- One of four legs under a 2.6 kg quadcopter that lands on wet sewer floors.
- Datum: floor at z = 0; r is measured outward from the aircraft's centre line.
- Top: a flat plate's underside at z = 106. Four M3 screws go up through it into the arm, at r 64 and 82, 8.5 mm to each side. A 6 mm pin at r 73 stands 2 mm out of the plate.
- Bottom: a skid clip bears on a level face at r 173, z = 10, held by one M3 screw from below on that axis.
- Keep clear: a power plug under the inner end, its top at z = 96.2, out to r 68; its leads, top at z = 95, out to r 82.
- Worst load: a hard landing on this foot alone, 76 N upward.
- Water must not stay inside.
- 20 a year.

The foot stands 79 mm outside the mounting pad, so the leg is a cantilever and its bending grows toward the root. I let the section grow with it, from 9 × 9 mm at the foot to 15 × 23 mm at the pad. With 76 N on the foot, the stress is at most about 15 MPa along the hollow and 26 MPa in the pad, which printed nylon carries.

A curved, tapering, hollow shape suits nylon powder printing. The wall is 1.8 mm, and a 4.5 mm hole near each end of the hollow lets out powder first and water later. The foot itself stays solid round a 4 mm hole for a threaded insert.

The pad is 4 mm thick and 28 mm wide, with a shallow pocket for the pin. An 8 mm rib stiffens it down the middle, between the screw heads. The rib starts at nothing on the inside and is 9 mm deep at the outer end, so it passes above the plug and its leads.

The part in build123d (millimetres):

```python
"""Leg."""

import math
from build123d import *

ON = (Align.CENTER, Align.CENTER, Align.MIN)
UNDER = (Align.CENTER, Align.CENTER, Align.MAX)
LOWER_Z = 106
M3_CLEAR = 3.4
INSERT_D, INSERT_L = 4, 6
INSERT_HOLE = INSERT_L + 1.5
ROOT_IN = 58
ROOT_HALF = 14
ROOT_HOLES = [(u, v) for u in (64, 82) for v in (-8.5, 8.5)]
PILOT_U = 73
PILOT_HOLE = 6.5
ESCAPE_D = 4.5
FOOT_R, FOOT_Z = 173, 10
LEG_ROWS = [(FOOT_R, FOOT_Z, 0, 9, 9), (171, 18, 17, 9, 9), (164, 33, 28, 9, 10), (151, 54, 35, 10, 12), (135, 73, 45, 12, 14), (115, 89, 59, 14, 17), (92, 98, 78, 15, 23)]
LEG_PAD_T, LEG_PAD_OUT, LEG_RIB_W, LEG_RIB_H = 4, 94, 8, 9
LEG_WALL, LEG_HOLLOW, LEG_ESCAPES = 1.8, (99, 158), [(106, 85), (156, 38)]  # powder and water leave at both ends of the hollow


def leg_plane(row):
    r, z, lean = row[:3]
    return Plane((r, 0, z), x_dir=(math.cos(math.radians(lean)), 0, math.sin(math.radians(lean))), z_dir=(-math.sin(math.radians(lean)), 0, math.cos(math.radians(lean))))


pad_z = LOWER_Z - LEG_PAD_T
with BuildPart() as leg:
    for row in LEG_ROWS:
        with BuildSketch(leg_plane(row)):
            RectangleRounded(row[3], row[4], 3)
    loft()
    with BuildPart(mode=Mode.SUBTRACT):
        for row in LEG_ROWS:
            with BuildSketch(leg_plane(row)):
                RectangleRounded(row[3] - 2 * LEG_WALL, row[4] - 2 * LEG_WALL, 3 - LEG_WALL)
        loft()
        split(bisect_by=Plane.YZ.offset(LEG_HOLLOW[0]), keep=Keep.TOP)
        split(bisect_by=Plane.YZ.offset(LEG_HOLLOW[1]), keep=Keep.BOTTOM)
    with Locations(*((r, 0, z) for r, z in LEG_ESCAPES)):
        Cylinder(ESCAPE_D / 2, 16, mode=Mode.SUBTRACT)
    with BuildSketch(Plane.XY.offset(pad_z)), Locations(((ROOT_IN + LEG_PAD_OUT) / 2, 0)):
        RectangleRounded(LEG_PAD_OUT - ROOT_IN, 2 * ROOT_HALF, 4)
    extrude(amount=LEG_PAD_T)
    with BuildSketch(Plane.XZ):
        Polygon((ROOT_IN + 3, pad_z + 1), (ROOT_IN + 3, pad_z), (LEG_PAD_OUT, pad_z - LEG_RIB_H), (LEG_PAD_OUT, pad_z + 1), align=None)
    extrude(amount=LEG_RIB_W / 2, both=True)
    with Locations((0, 0, LOWER_Z)):
        with Locations(*ROOT_HOLES):
            Cylinder(M3_CLEAR / 2, LEG_PAD_T, align=UNDER, mode=Mode.SUBTRACT)
        with Locations((PILOT_U, 0)):
            Cylinder(PILOT_HOLE / 2, 2.5, align=UNDER, mode=Mode.SUBTRACT)
    with Locations((FOOT_R, 0, FOOT_Z)):
        Cylinder(INSERT_D / 2, INSERT_HOLE, align=ON, mode=Mode.SUBTRACT)

result = leg.part
```
